Marching saxophonists clip their music to the instrument on a small lyre. Design the holder for its stem.

- The stem is 4.5 mm square and runs parallel to the saxophone's body. It is cranked to clear the parts above.
- An M3 thumb screw locks it. The shank is 7 mm long under a 5 mm shoulder.
- The holder is soldered to the side of a brass fitting about 28 mm in diameter, with 16 mm of length free along the axis.
- The load is only the lyre and a few sheets of music, but the stem must not rattle or turn.
- Sweat and rain reach it.
- We need 600 a year.

A square stem can't turn in a square hole, so the screw only has to stop it sliding and rattling. The socket is 5 mm square, 0.5 mm over the stem, and runs right through the 15 mm length.

The block is 8 mm wide and 11 mm high over the middle of its foot. That leaves 1.5 mm at the sides and floor, and 4.5 mm above the socket for the M3 thread. With the stem on the floor its top is 5 mm below the block's top face, so the 7 mm shank reaches it with travel to spare. The screw sits 4 mm from the middle of the length.

It is sawn from C260 brass bar, hollowed under the foot with a 28 mm end mill, drilled, broached square and tapped, then silver plated. A through hole suits the broach. The long edges are rounded to 1.5 mm, since hands pass close by.

The foot has a hollow of 14 mm radius, to sit on the round fitting. A flat foot would meet it only along a line: at the edges of a 5 mm flat the gap would be 0.2 mm, and solder wants about 0.1 mm. The hollow is 5.5 mm wide. Its edges reach 0.3 mm below its middle, round the fitting, so the floor keeps its 1.5 mm.

CAD program (FreeCAD, mm):

```python
"""Lyre holder."""

import FreeCAD as App
import Part
from FreeCAD import Vector

LYRE_SIDE, LYRE_HIGH, LYRE_LONG, LYRE_WALL, LYRE_SCREW_AT = 8, 11, 15, 1.5, -4
LYRE_SOCKET = 5  # for the lyre's 4.5 mm square stem
LYRE_HOLLOW, LYRE_SAG = 14, 0.3  # the foot sits on a 28 mm round at z = 0, and its edges reach below

socket = Part.makeBox(
    LYRE_SOCKET, LYRE_LONG, LYRE_SOCKET,
    Vector(-LYRE_SOCKET / 2, -LYRE_LONG / 2, LYRE_WALL),
)

fitting = Part.makeCylinder(
    LYRE_HOLLOW, 2 * LYRE_LONG, Vector(0, -LYRE_LONG, -LYRE_HOLLOW), Vector(0, 1, 0)
)

screw = Part.makeCylinder(
    1.5, LYRE_HIGH - LYRE_SOCKET, Vector(0, LYRE_SCREW_AT, LYRE_HIGH), Vector(0, 0, -1)
)

holder = Part.makeBox(
    LYRE_SIDE, LYRE_LONG, LYRE_HIGH + LYRE_SAG,
    Vector(-LYRE_SIDE / 2, -LYRE_LONG / 2, -LYRE_SAG),
)
long_edges = [e for e in holder.Edges if abs(e.Curve.Direction.y) > 0.99]
holder = holder.makeFillet(LYRE_WALL, long_edges)
holder = holder.cut(socket).cut(fitting).cut(screw)

result = holder
Part.show(result)
```
